Please design the top of a household oven's cavity, which sees 300 °C and food vapour. Take heights from the upper edge of the front frame's opening, and widths from its middle.

The opening is 644 mm wide with 50 mm corner radii; the roof must stay hidden behind it. The frame's rear face and the cavity's back wall are flat and 501.2 mm apart, and both must be joined to the roof without gaps. The side walls' inner faces stand 322.6 mm out and end 44 mm below the datum. A door seal is held by barbed studs that pass through the frame 10 mm above the datum, at 0, 88, 176 and 264 mm to each side; a stud needs a 3.2 mm hole wherever it meets this part. Above lies 25 mm of soft insulation, which may be dented. 60,000 a year.

Vapour and 300 °C call for enamelled steel: DC01, 0.6 mm, blanked, bent and enamelled after the oven is welded.

The sheet lies 3 mm above the opening and rolls down at both sides with a 45 mm inside radius, which keeps the shoulders outside the opening's 50 mm corners. Its legs end 56 mm below the datum, inside the side walls, and so give a 12 mm lap for spot welds.

Front and rear edges need flanges, but a flange cannot follow the rolled shoulder. So 14 mm flanges turn up only over the middle 460 mm, with a notch at each end to free the bend. The rest of each edge butts against frame and back, and is laser welded. By themselves, the notches would miss the need for joints without gaps: each leaves an opening of 1 x 3 mm beside the flange's end, four in all, too wide for the laser to close. So each is filled by a TIG weld with steel wire before the oven is enamelled. It is welded from above, where the soft insulation takes the bead. That makes 240,000 of these short welds a year.

The front flange has five 3.2 mm holes for the seal's studs at 0, 88 and 176 mm. The studs at 264 mm pass beyond its ends, above the sheet.

CAD program (FreeCAD, mm):

```python
"""Liner roof. Its shoulders butt against frame and back, and are laser welded there.

The upper edge of the frame's opening is at z = 742, its middle at x = 0, and the frame's rear face at y = -1.2.
"""

import FreeCAD as App
import Part
from FreeCAD import Vector

SKIN_T = 0.6
FRAME_T = 0.8
RIM_H = 2
PILOT = 3.2
OVEN_HALF = 322
LINER_Y = (FRAME_T - RIM_H, 500)
ROOF_Z = 745
LINER_R = 45
WALL_Z = (352, 698)
TAB = 14
GASKET_Z = (370, 752)
FLANGE_HALF = 230
FLANGE_R = 1.5

ROOF_STUDS = range(-264, 265, 88)


def block(x, y, z):
    size = [b - a for a, b in (x, y, z)]
    return Part.makeBox(*size, Vector(x[0], y[0], z[0]))


def edges_along(shape, axis, z):
    """Straight edges parallel to axis at height z."""
    return [
        e
        for e in shape.Edges
        if abs(e.tangentAt(e.FirstParameter).dot(axis)) > 0.999 and abs(e.CenterOfMass.z - z) < 1e-4
    ]


def arch(half, top, r):
    """Solid block under the roof, with rounded shoulders."""
    solid = block((-half, half), LINER_Y, (WALL_Z[1] - 12, top))
    return solid.makeFillet(r, edges_along(solid, Vector(0, 1, 0), top))


def trough(y, bottom, r):
    """Solid block between the flanges, with rounded lower edges."""
    solid = block((-FLANGE_HALF, FLANGE_HALF), y, (bottom, ROOF_Z + TAB))
    return solid.makeFillet(r, edges_along(solid, Vector(1, 0, 0), bottom))


roof = arch(OVEN_HALF + SKIN_T, ROOF_Z + SKIN_T, LINER_R + SKIN_T).cut(arch(OVEN_HALF, ROOF_Z, LINER_R))

# Notches the sheet's two ends for the flanges; the 1 x 3 openings left beside these are TIG welded shut, with wire, before enamelling
for y in LINER_Y:
    roof = roof.cut(block((-FLANGE_HALF - 1, FLANGE_HALF + 1), (y - 3, y + 3), (ROOF_Z - 3, ROOF_Z + 3)))

flanges = trough(LINER_Y, ROOF_Z, FLANGE_R + SKIN_T).cut(
    trough((LINER_Y[0] + SKIN_T, LINER_Y[1] - SKIN_T), ROOF_Z + SKIN_T, FLANGE_R)
)

studs = [
    Part.makeCylinder(PILOT / 2, 12, Vector(x, -RIM_H - 6, GASKET_Z[1]), Vector(0, 1, 0))
    for x in ROOF_STUDS
]

result = roof.fuse(flanges).removeSplitter().cut(Part.makeCompound(studs))
Part.show(result)
```
